In the gas-loaded cylinder that balances a robot's arm, oil in front of the piston pulls the rod inward. The piston runs in an 80 mm bore with a 195 mm stroke, many times a minute; behind it is air. Pressure reaches 190 bar, and a bursting disc opens at 250.

The rod is 45 mm thick. From its shoulder a 32 mm spigot, 12 mm long, carries an O-ring, and after a 4 mm relief an M27×2 thread follows, with room for 40 mm of piston and a locknut. The piston must seal in the bore without its metal touching it. The bought seal needs a groove 64.5 mm across and 6.3 wide, and the guide tape is 1.5 mm thick and 9.8 wide. Make 500 a year.

The oil can creep between the piston and the rod's shoulder as far as the O-ring, so it acts on π/4 × (80² − 32²) = 4222 mm². That is 80 kN at 190 bar and 106 kN when the disc opens, and it tries to push the piston off the rod's shoulder. The piston is therefore screwed on. At 350 Nm, about 72 kN, the joint would open at 170 bar, so it must be tightened to 420 Nm, about 86 kN, to stay shut in service.

It is turned from continuously cast iron bar, 40 mm long. The first 12 mm of the bore is 32 mm wide for the spigot, which centres the piston and lets the O-ring keep oil from the thread. The other 28 mm is thread, of which 24 mm engage beyond the rod's relief. At its root the piston's thread fills 7/8 of each pitch, so at 106 kN it carries 106,000 / (7/8 × π × 27 × 24) = 60 MPa.

The outside is 79.4 mm, so the iron stays 0.3 mm clear of the bore. A groove 77 mm across and 10 wide holds the tape, which does the guiding. The seal's groove lies nearer the oil. Two 6 mm holes in the rear face take a pin spanner.

The part in OpenSCAD (millimetres):

```openscad
// Piston. z = 0 is its rear face, under the locknut; the rod's shoulder and the oil are at z = 40.

$fn = 180;
eps = 0.01;

CYLINDER = [80, 100];
ROD_THREAD = 27;
PISTON_LENGTH = 40;
JIG_POINT = 118;  // the point of the drills

ROD_SPIGOT = [32, 12];
// their grooves, the seal's to ISO 7425-1: across, from, wide
GUIDE_BAND = [77, 5, 10];
PISTON_SEAL = [64.5, 22, 6.3];
CHAMFER = 1;
SPANNER_HOLES = [6, 8];  // diameter, depth

function point_length(d, angle) = d / 2 / tan(angle / 2);

// The (radius, z) section of the turned piece, with its outer square corners chamfered.
module round_section() {
    r = (CYLINDER[0] - 0.6) / 2;
    thread = ROD_THREAD / 2;
    spigot = ROD_SPIGOT[0] / 2;
    shoulder = PISTON_LENGTH - ROD_SPIGOT[1];
    c = CHAMFER;

    polygon([
        [r - c, 0], [r, c],
        [r, PISTON_LENGTH - c], [r - c, PISTON_LENGTH],
        [spigot + c, PISTON_LENGTH], [spigot, PISTON_LENGTH - c],
        [spigot, shoulder],
        [thread + c, shoulder], [thread, shoulder - c],
        [thread, c], [thread + c, 0]
    ]);
}

module groove(size) {
    translate([size[0] / 2, size[1]])
        square([CYLINDER[0] / 2, size[2]]);
}

// Revolves the turned piece about z and sinks its grooves.
module lathe() {
    rotate_extrude()
        difference() {
            round_section();
            groove(GUIDE_BAND);
            groove(PISTON_SEAL);
        }
}

// A drilled hole that goes up from z = 0.
module drill(d, depth) {
    rotate_extrude()
        polygon([
            [0, -eps], [d / 2, -eps], [d / 2, depth],
            [0, depth + point_length(d, JIG_POINT)]
        ]);
}

difference() {
    lathe();

    // spanner holes
    for (x = [-25, 25])
        translate([x, 0, 0])
            drill(SPANNER_HOLES[0], SPANNER_HOLES[1]);
}
```
